A chassis slides into a sealed tube, and two long side members tie its three cross plates together. Design that member; two a year, used left and right.

Datum: the chassis's front end and the tube's axis. The seats are flat and vertical, 96 mm off the axis. At the first plate the seat is the plate's own edge; the other two plates end at 94 mm, and the 2 mm wall of a sheet pan lies between them and your member. Each plate has one M6 thread a side, 7.5 mm above the axis, at 7.5, 322.5 and 991.5 mm. The chassis is 999 mm long. An upper frame stands on your member with its underside 15 mm above the axis, and is held by M5 screws from above at 122, 392, 642 and 892 mm. It puts about 25 N on each member. Between the second and third plates a ballast drive may pull each member with 1,500 N. Everything must pass a bore of 236 mm, so nothing may stand proud on the outside. Dry air.

This is a straight bar with holes, so I saw it from 15 mm square 6061-T6 and drill it in a jig. Centred on the M6 threads, a 15 mm square puts its top face exactly under the upper frame. Its outer corner lies 112 mm from the tube's axis, 6 mm inside the bore.

The M6 screws are countersunk to 13.6 mm, which the 15 mm face just holds, and their heads end flush. The four M5 holes are tapped right through, so the upper frame needs no nuts and the same bar, turned over, serves the other side.

Pull is greatest where a countersunk hole leaves about 114 mm²: 1,500 N gives 13 MPa. In bending, 25 N at the middle of the 669 mm span gives 4.2 N m, or 11 MPa even at a tapped hole, and a sag of about half a millimetre.

The part in FreeCAD (millimetres):

```python
"""Lower rail. X runs back from its front end along its own centre line, 7.5 above the tube's axis and 103.5 beside it; +Y faces outward."""

import FreeCAD as App
import Part
from FreeCAD import Vector

DOWN = Vector(0, 0, -1)
MODULE_X = 390
FLANGE = 12
SPIGOT = 36
RAIL = 15
PLATE_T = 15
FRAME_X, FRAME_L = MODULE_X + FLANGE + SPIGOT, 999
CYLINDER_L = 300
CYLINDER_X = FRAME_X + PLATE_T
MIDDLE_X, AFT_X = CYLINDER_X + CYLINDER_L, FRAME_X + FRAME_L - PLATE_T
FRAME_SCREWS = (560, 830, 1080, 1330)

CLEAR = {6: 6.6}


def clear(at, along, m, depth):
    """A countersunk clearance hole: its mouth and way in, its screw and its depth."""
    r, mouth = CLEAR[m] / 2, round(2.24 * m + 0.2, 1) / 2
    hole = Part.makeCylinder(r, depth + 1, at - along, along)
    sink = Part.makeCone(mouth, r, mouth - r, at, along)
    return [hole, sink]


def tapped(at, along, m, depth):
    """A tapped hole, at its thread's full diameter."""
    return Part.makeCylinder(m / 2, depth + 1, at - along, along)


RAIL_SCREWS = [x + PLATE_T / 2 for x in (FRAME_X, MIDDLE_X, AFT_X)]
length = FRAME_L

bores = []
for x in RAIL_SCREWS:
    bores += clear(Vector(x - FRAME_X, RAIL / 2, 0), Vector(0, -1, 0), 6, RAIL + 1)
for x in FRAME_SCREWS:
    bores.append(tapped(Vector(x - FRAME_X, 0, RAIL / 2), DOWN, 5, RAIL + 2))

bar = Part.makeBox(length, RAIL, RAIL, Vector(0, -RAIL / 2, -RAIL / 2))
for bore in bores:
    bar = bar.cut(bore)

result = bar
Part.show(result)
```
